Wheel rim for a light robot, between a metal hub and a soft tyre. All positions are from the tyre's middle plane, outboard positive.

Hub:
- 23 mm outside and 20.6 mm inside diameter from −9.5 to +6, then a flange of 26.7 mm, 1 mm thick.
- Twelve slots from −9.5 to −3.5. Infrared sensors inside look out through them and must see darkness.
- One slot, 2.7 mm wide, runs on to −1.7 and may be used against turning.
- Opposite it, an M3 set screw at +1.5 goes in radially from outside before the tyre is on.

Tyre:
- Inside 39.4 mm diameter and 16 mm wide, with 3 mm corner radii. It needs 0.3 mm of radial stretch.
- Its side openings are 31 mm and its side walls 2.5 mm thick.

Loads: 0.064 N·m and 1 N of weight. Make two a year.

The loads are small, so the rim can be a thin shell. I print it in PA12 with 1.2 mm walls, which makes the hollow form in one piece.

The drum is 40 mm across and 16 mm wide, which stretches the tyre by the 0.3 mm asked. At both sides a 31 mm collar, 2 mm thick, runs out to 9.5 mm and fills the tyre's openings.

A web at the outboard side leads in to a sleeve of 23.2 mm bore, glued on the hub with 0.1 mm all round. The web meets the hub's flange, which sets the rim's place and stops it outboard; inboard the glue alone holds it. The sleeve stops at −3.5, exactly where the slots begin. Behind them lies at least 2 mm of space and then a wall painted matt black, so the sensors see dark. The paint must be pigmented with carbon black, as some other blacks reflect infrared.

A key 2.5 mm wide sits in the long slot, so the drive does not rest on glue alone. It also lines up the 3.4 mm hole through sleeve and drum with the set screw.

The model, in build123d:

```python
"""Rim."""

from build123d import *

TYRE_D = 45
TYRE_W = 21
SHOULDER_R = 5.5
RIM_D, RIM_BORE, RIM_W = 31, 27, 19
TYRE_T = 2.5
SHELL_T, SLEEVE_END, GLUE_GAP = 1.2, -3.5, 0.1  # the rim is hollow, and glued on the hub by a sleeve
HUB_FACE = 7
WEB_T = 1
CROWN_D = 23
KEY_W, KEY_L, KEY_ROOT_D = 2.5, 1.5, 21.4  # lies in the root of one longer slot, beyond the sensors' sight
SET_SCREW_Z = 1.5
KEY_HOLE_D = 3.4
LEAD_IN = 0.3


def tread_section(under, bore, tighter=0):
    """All that lies deeper than under below the tyre's outside, down to the bore."""
    with BuildSketch() as section:
        with Locations((bore / 2, 0)):
            Rectangle((TYRE_D - bore) / 2 - under - tighter, TYRE_W - 2 * under, align=(Align.MIN, Align.CENTER))
        fillet(section.vertices().group_by(Axis.X)[-1], SHOULDER_R - under)
    return section.sketch


seat_r, shoulder = CROWN_D / 2 + GLUE_GAP, HUB_FACE - WEB_T
with BuildPart() as rim:
    with BuildSketch(Plane.XZ) as section:
        add(tread_section(TYRE_T, RIM_BORE))
        with Locations((RIM_BORE / 2, 0)):
            Rectangle((RIM_D - RIM_BORE) / 2, RIM_W, align=(Align.MIN, Align.CENTER))
        add(tread_section(TYRE_T + SHELL_T, RIM_BORE), mode=Mode.SUBTRACT)
        with Locations((RIM_BORE / 2, shoulder - SHELL_T)):
            Rectangle(SHELL_T, RIM_W / 2 - shoulder, align=Align.MIN)
        with Locations((seat_r, shoulder)):
            Rectangle(RIM_BORE / 2 - seat_r, SHELL_T, align=(Align.MIN, Align.MAX))
            Rectangle(SHELL_T, shoulder - SLEEVE_END, align=(Align.MIN, Align.MAX))
        mouths = [(RIM_BORE / 2, RIM_W / 2), (RIM_BORE / 2, -RIM_W / 2), (seat_r, shoulder)]
        chamfer([section.vertices().sort_by_distance((*mouth, 0))[0] for mouth in mouths], 2 * LEAD_IN)
    revolve(axis=Axis.Z)
    with Locations((-KEY_ROOT_D / 2, 0, SLEEVE_END)):
        Box(seat_r + SHELL_T / 2 - KEY_ROOT_D / 2, KEY_W, KEY_L, align=(Align.MAX, Align.CENTER, Align.MIN))
    with BuildSketch(Plane.YZ):
        with Locations((0, SET_SCREW_Z)):
            Circle(KEY_HOLE_D / 2)
    extrude(amount=TYRE_D / 2, mode=Mode.SUBTRACT)

result = rim.part
```
